Our vertical-landing aircraft, 135 kg, stands on two sprung supports, front and rear, with a rubber foot at each end. Please design the support; both places take the same one, 80 a year.

Heights are from the ground, widths from the centre plane. The belly offers a flat pad at 433 mm, 115 mm to each side and 56 mm long fore and aft. Four M6 bolts pass through it from below, at 90 mm to each side and 15 mm fore and aft. The feet's axes are 503 mm to each side. Each foot takes the leg in a socket that is open at its top, 108 mm up, where the foot is 41 mm across.

On a hard landing a rear foot, which takes most, pushes up with 1.3 kN. The support must give and spring back without a permanent set. It meets mud, wet grass and frost.

A leaf spring in one piece needs no pivots or dampers that mud could spoil. I bend it from flat bar of 7075-T6, 56 mm wide to match the pad and 14 mm thick.

The foot pushes 388 mm outside the pad, so 1.3 kN makes 504 N m. At 12 mm thick the full bar would see 375 MPa. At the two bolt holes 42.8 mm of width remains, and there it would reach 490, just past a yield near 480: the hardest landing might leave a slight set, and the brief allows none. At 14 mm the full bar sees 276 MPa and the holes 361. This spring is stiffer than one of 12 mm and may raise the push by about a quarter, to 1.64 kN, and even that makes only 455.

I ask the foot's designer to widen the socket by 2 mm, from a 12 mm bar to one of 14. At the foot's top the bar's corners then lie 19 mm from the foot's axis, still inside its radius of 20.5.

The bends have a mean radius of 315 mm. That stretches the outer face by only 2.2%, which this hard alloy takes. From the flat the bar turns down 45°, runs straight for 85 mm, then turns upright into the foot and ends 16 mm above the ground.

Bending fades toward the foot, so below 350 mm the sides are milled to taper from 56 to 22 mm. This saves weight and lets the end fit the foot.

The model, in OpenSCAD:

```openscad
// Landing bow.

$fn = 96;

eps = 1;
BOW_Z = 426;
BOW_W = 56;
BOW_T = 14;  // 12 would take a set at the bolt holes
BOW_TIP_W = 22;
BOW_FLAT = 260;
BOW_R = 315;
BOW_SLANT = 85;
BOW_LEG = 35;
BOW_TAPER_Z = 350;
GEAR_BOLTS = [for (x = [-90, 90], y = [-15, 15]) [x, y]];
GEAR_BOLT_D = 6.6;
FOOT_X = BOW_FLAT / 2 + BOW_R + BOW_SLANT * cos(45);
BOW_END_Z = BOW_Z - BOW_R - BOW_SLANT * sin(45) - BOW_LEG;

function reverse(points) = [for (i = [len(points) - 1 : -1 : 0]) points[i]];

function arc(centre, r, from, to) =
    [for (a = [from : 1 : to]) centre + r * [sin(a), cos(a)]];

// One edge of the bow from foot to foot, grown from its middle line.
function edge(grow) =
    let (
        r = BOW_R + grow,
        first = [BOW_FLAT / 2, BOW_Z - BOW_R],
        second = first + BOW_SLANT * [cos(45), -sin(45)],
        half = concat(
            arc(first, r, 0, 45),
            arc(second, r, 45, 90),
            [[FOOT_X + grow, BOW_END_Z]]
        )
    )
    concat([for (p = reverse(half)) [-p[0], p[1]]], half);

// The bow seen from the front, t thick.
module bow_band(t) {
    polygon(concat(edge(t / 2), reverse(edge(-t / 2))));
}

// What the taper takes off one side of the legs, seen from the end.
module taper_cut(s) {
    w = BOW_W / 2;
    tip = BOW_TIP_W / 2;
    polygon([
        [s * tip, BOW_END_Z],
        [s * w, BOW_TAPER_Z],
        [s * (w + 5), BOW_TAPER_Z],
        [s * (w + 5), BOW_END_Z - eps],
        [s * tip, BOW_END_Z - eps]
    ]);
}

module landing_bow() {
    difference() {
        rotate([90, 0, 0])
            linear_extrude(BOW_W, center = true)
                bow_band(BOW_T);

        for (s = [1, -1])  // left, right
            rotate([90, 0, 90])
                linear_extrude(1200, center = true)
                    taper_cut(s);

        for (p = GEAR_BOLTS)
            translate([p[0], p[1], BOW_Z - BOW_T / 2 - eps])
                cylinder(d = GEAR_BOLT_D, h = BOW_T + 2 * eps);
    }
}

landing_bow();
```
